The box holds the removable battery in a prosthetic forearm, flush with its skin. Datum: middle of the outer face, x toward the wrist, z outward.

- Shell window: 82.2 × 37.2 mm, corners 4.6 mm; the skin curves at 90 mm radius.
- Two rails in the shell, at x 0 35.2 mm apart with undersides at z -7.5; the undersides rise 2.6° toward the wrist.
- Pack: x -30.8 to 30.5, 31 mm wide, 18 mm deep, its wrist end bevelled from z -5 down to x 27.9 at the foot. Its hook (14 wide, 2 long, z -4.2 to -2.6) enters at the elbow end, and the pack swings in by 20°.
- Latch: 24 mm wide, rocking on 2 mm pins at x 31.5, z -15.3, with its spring behind it ending at x 39.7. Its heel reaches x 37.5 with its top at z -15.8, and must stop against the box when the pack is out.
- Lifting spring under the pack at x 22: 6 mm across, 4.7 mm long when pressed.
- Circuit board below, face at z -25, holes at x -19 and 27.5, y ±11.5. Three contacts at x -25.3, y 0 and ±8.
- Box and board come out together, but only with the pack removed.
- 200 a year.

Undercuts, a spring well, standoffs and snap tabs in one piece would need a mould with several slides. At 200 a year, powder printing in PA12 makes them without a tool, and PA12 bends well enough for the snaps.

A tab in each side wall, 16 mm wide and 10 mm long, catches under a rail by about 0.6 mm. The rail bears on the barb 8.2 mm above the tab's root, so the 1.2 mm wall bends to a strain of 3 × 1.2 × 0.6/(2 × 8.2²) = 1.6%, which PA12 takes. The pack stands 0.2 mm from the tabs, so they can't let go while it is in. With it out, a 2.5 mm hole in each tab lets a hooked tool draw it inward.

The 82 × 37 mm frame fills the window and follows the skin's curve. The elbow end has a slot for the hook. At the wrist end, stops on both sides of the latch leave the pack 0.45 mm to slide from end to end: 0.25 toward the wrist and 0.2 toward the elbow. A peg in the well locates the lifting spring, and four 5.5 mm standoffs take the board's screws.

The part in FreeCAD (millimetres):

```python
"""Battery box. A tab in each side snaps under the shell's rail, and the pack blocks both; with the pack out they are drawn in by their holes, and the box lifts out with the board."""

import math
import FreeCAD as App
import Part
from FreeCAD import Vector

PRINT_GAP = 0.2
DRAFT = 0.6
GLUE_GAP = 0.1
RAIL_FROM, RAIL_TO, RAIL_Y, RAIL_Z, RAIL_T = 89, 205, 18, 18.8, 1.5
BATTERY_AT, BATTERY_LEAN, CROWN_R = (132, 25.1), 3.2, 90
FRAME, FRAME_R, FRAME_T = (82, 37), 4.5, 4
BOX_FROM, BOX_TO, BOX_W, BOX_WALL = -34.5, 40.8, 33.8, 1.3
TAB_W, TAB_SLIT, TAB_ROOT, TAB_TOP, TAB_BARB, TAB_HOLE_D = 16, 0.8, -17, -7, 18.2, 2.5
PACK_FROM = -30.8
PACK_W = 31
PACK_H = 18
PACK_FOOT_TO = 27.9
BAY_TO, BAY_STOP, BAY_STOP_Z = 32, 30.75, -3.2  # the mouth's end, and the stop on each side of the latch: the pack slides 0.25 at most toward the wrist
HOOK_L, HOOK_W, HOOK_Z, HOOK_T, HOOK_DIP = 2, 14, -4.2, 1.6, 0.8
LATCH_W = 24
LATCH_TOP = -2.2
LATCH_WINDOW_TO, LATCH_ROOM_TO = 37.6, 39.7
LATCH_PIN_AT = (31.5, -15.3)
LATCH_PIN_D = 2
LATCH_HEEL = (37.5, -15.8)
LATCH_SHELF = (35.3, -13)
SPRING_WIRE = 0.4
EJECT_X, EJECT_D, EJECT_L, EJECT_PEG_H = 22, 6, 4.7, 1.2  # it lifts the pack's wrist end 5 mm
PACK_BOARD_AT = -25.3
CONTACTS = [(PACK_BOARD_AT, y) for y in (-8, 0, 8)]  # minus, thermistor, plus
STANDOFF_H = 5.5
STANDOFF_D = 5
BOARD_HOLES = [(x, y) for x in (-19, 27.5) for y in (-11.5, 11.5)]
BOARD_Z = -PACK_H - PRINT_GAP - BOX_WALL - STANDOFF_H
TAPPING_PILOT = 1.7
END_PLAY = 0.1


def outline(points):
    return Part.Face(Part.makePolygon(points + points[:1]))


def block(x0, x1, y0, y1, z0, z1):
    return Part.makeBox(x1 - x0, y1 - y0, z1 - z0, Vector(x0, y0, z0))


def upright_edges(shape, side):
    """The vertical edges of a block at its low (-1) or high (1) x end."""
    middle = shape.BoundBox.Center.x
    return [e for e in shape.Edges if e.BoundBox.ZLength > 1 and side * (e.CenterOfMass.x - middle) > 0]


BATTERY = App.Placement(Vector(*BATTERY_AT, 0), App.Rotation(Vector(0, 0, 1), -BATTERY_LEAN) * App.Rotation(Vector(1, 0, 0), -90))


def drafted(x0, x1, y0, y1, z0, z1, grows):
    """A bar with this section at x0; toward x1 it grows (1) or shrinks (-1) by the draft."""
    more = grows * abs(x1 - x0) * math.tan(math.radians(DRAFT))
    (y0, y1), (z0, z1) = sorted((y0, y1)), sorted((z0, z1))
    sections = []
    for x, d in ((x0, 0), (x1, more)):
        points = [Vector(x, y0 - d, z0 - d), Vector(x, y1 + d, z0 - d), Vector(x, y1 + d, z1 + d), Vector(x, y0 - d, z1 + d)]
        sections.append(Part.makePolygon(points + points[:1]))
    return Part.makeLoft(sections, True, True)


def rails():
    return [drafted(RAIL_FROM, RAIL_TO, RAIL_Y, 45, side * (RAIL_Z - RAIL_T / 2), side * (RAIL_Z + RAIL_T / 2), 1) for side in (-1, 1)]


def crown():
    cylinder = Part.makeCylinder(CROWN_R, 120)
    cylinder.Placement = App.Placement(Vector(-60, 0, -CROWN_R), App.Rotation(Vector(0, 1, 0), 90))
    return cylinder


BAY_FLOOR = -PACK_H - PRINT_GAP
EJECT_SEAT = -PACK_H - EJECT_L


def across_bay(points, wide):
    """An outline in x and z, drawn out to both sides of the middle."""
    return outline([Vector(x, wide / 2, z) for x, z in points]).extrude(Vector(0, -wide, 0))


def across_box(d, x, z):
    """A round hole's cutter through both side walls."""
    return Part.makeCylinder(d / 2, 2 * BOX_W, Vector(x, -BOX_W, z), Vector(0, 1, 0))


side_wall, start, (heel_x, heel_z), (shelf_x, shelf_z) = BOX_W / 2, PACK_FROM - PRINT_GAP, LATCH_HEEL, LATCH_SHELF
bay = [(start, 1), (start, BAY_FLOOR), (PACK_FOOT_TO + 0.6, BAY_FLOOR), (BAY_STOP, -9), (BAY_STOP, BAY_STOP_Z), (BAY_TO, BAY_STOP_Z + BAY_TO - BAY_STOP), (BAY_TO, 1)]
latch_room = [(0, 1), (0, BAY_FLOOR), (heel_x + 1, BAY_FLOOR), (heel_x + 1, heel_z + END_PLAY), (shelf_x, heel_z + END_PLAY), (shelf_x, shelf_z), (LATCH_ROOM_TO, shelf_z + LATCH_ROOM_TO - shelf_x),
              (LATCH_ROOM_TO, LATCH_TOP + PRINT_GAP), (LATCH_WINDOW_TO, LATCH_TOP + PRINT_GAP), (LATCH_WINDOW_TO, 1)]

rail_cuts = [rail.transformed((BATTERY.inverse() * App.Placement(Vector(0, -PRINT_GAP, z), App.Rotation())).toMatrix()) for rail, z in zip(rails(), (1, -1))]
barbs = []
for side in (-1, 1):
    profile = outline([Vector(-TAB_W / 2, side * y, z) for y, z in ((side_wall, TAB_TOP), (TAB_BARB, TAB_TOP), (TAB_BARB, TAB_TOP - 1.8), (side_wall, TAB_TOP - 5))])
    barb = profile.extrude(Vector(TAB_W, 0, 0))
    for rail in rail_cuts:
        barb = barb.cut(rail)
    barbs.append(barb)

frame = block(-FRAME[0] / 2, FRAME[0] / 2, -FRAME[1] / 2, FRAME[1] / 2, -FRAME_T, 1)
frame = frame.makeFillet(FRAME_R, upright_edges(frame, -1) + upright_edges(frame, 1))
frame = frame.common(crown())
body = block(BOX_FROM, BOX_TO, -side_wall, side_wall, BAY_FLOOR - BOX_WALL, -FRAME_T)
body = body.makeFillet(1, upright_edges(body, -1))
body = body.makeFillet(FRAME_R, [e for e in upright_edges(body, 1) if e.CenterOfMass.x > BOX_TO - 0.01])
well = Part.makeCylinder(EJECT_D / 2 + 0.5 + BOX_WALL, EJECT_L + BOX_WALL, Vector(EJECT_X, 0, EJECT_SEAT - BOX_WALL))
box = frame.fuse(body).fuse(well).removeSplitter()
box = box.cut(across_bay(bay, PACK_W + 2 * PRINT_GAP))
box = box.cut(across_bay(latch_room, LATCH_W + 2 * PRINT_GAP))
box = box.cut(block(PACK_FROM - HOOK_L - PRINT_GAP, 0, -HOOK_W / 2 - PRINT_GAP, HOOK_W / 2 + PRINT_GAP, HOOK_Z - HOOK_DIP, HOOK_Z + HOOK_T + PRINT_GAP))

# the eject spring's well and peg
box = box.cut(Part.makeCylinder(EJECT_D / 2 + 0.5, EJECT_L, Vector(EJECT_X, 0, EJECT_SEAT)))
box = box.fuse(Part.makeCylinder(EJECT_D / 2 - SPRING_WIRE - GLUE_GAP, EJECT_PEG_H, Vector(EJECT_X, 0, EJECT_SEAT))).removeSplitter()

slit = block(-TAB_W / 2 - TAB_SLIT, TAB_W / 2 + TAB_SLIT, -BOX_W, BOX_W, TAB_ROOT, TAB_TOP + TAB_SLIT)
slit = slit.cut(block(-TAB_W / 2, TAB_W / 2, -BOX_W, BOX_W, TAB_ROOT, TAB_TOP))
box = box.cut(slit)
for barb in barbs:
    box = box.fuse(barb)
box = box.removeSplitter()
box = box.cut(across_box(TAB_HOLE_D, 0, TAB_TOP - 3.5))
box = box.cut(across_box(LATCH_PIN_D + GLUE_GAP, *LATCH_PIN_AT))
for x, y in CONTACTS:
    box = box.cut(Part.makeCylinder(1.4, BOX_WALL, Vector(x, y, BAY_FLOOR - BOX_WALL)))
for x, y in BOARD_HOLES:
    box = box.fuse(Part.makeCylinder(STANDOFF_D / 2, STANDOFF_H, Vector(x, y, BOARD_Z)))
    box = box.cut(Part.makeCylinder(TAPPING_PILOT / 2, STANDOFF_H, Vector(x, y, BOARD_Z)))

result = box.removeSplitter()
Part.show(result)
```
